Nine sensors on a palletizing machine watch slides and passing pallets. They all have the same M18 x 1 threaded barrel, 50 mm long, and need one common holder.
- The holder is fixed for good to painted steel beams, posts, a 4 mm side sheet and a 2.5 mm cover, on a flat spot and in any direction.
- The barrel lies parallel to that surface, with its axis 50 mm above it.
- The sensor's face must be adjustable lengthwise, since the proximity types see only 8 mm, and must stay put under vibration.
- One lock nut per sensor, 24 mm across flats, is supplied.
- Forces are small: the sensor weighs 60 g.
- 270 are needed a year.

A plain angle does the job: one leg to weld on, one to hold the barrel. It is laser-cut from 3 mm S235 and folded once, so no tooling is needed for 270 pieces a year.

The upright leg is tapped M18 x 1. The sensor's own thread then sets the gap, 1 mm a turn, and the single lock nut fixes it. In 3 mm of sheet there are three threads, enough for a 60 g sensor.

The hole sits 50 mm above the foot. The leg is 36 mm wide and 68 mm high, so the nut, nearly 28 mm over its corners, bears fully on the sheet. The foot is 40 mm long and gives room for welds on both thin and thick walls. The bracket is painted with the part that it is welded to.

CAD program (CadQuery, mm):

```python
"""Sensor bracket."""

import cadquery as cq

LIGHT_WALL = 3
SENSOR_H = 50


def bend_radius(t):
    return max(t, 3) if t < 6 else 1.5 * t


height = SENSOR_H
outer = bend_radius(LIGHT_WALL) + LIGHT_WALL

result = (
    cq.Workplane("XZ")
    .moveTo(-12, 0)
    .lineTo(28 - outer, 0)
    .tangentArcPoint((28, outer), relative=False)
    .lineTo(28, height + 18)
    .lineTo(28 - LIGHT_WALL, height + 18)
    .lineTo(28 - LIGHT_WALL, outer)
    .tangentArcPoint((28 - outer, LIGHT_WALL), relative=False)
    .lineTo(-12, LIGHT_WALL)
    .close()
    .extrude(36 / 2, both=True)
    .cut(cq.Workplane("YZ").center(0, height).circle(18 / 2).extrude(30))
)
```
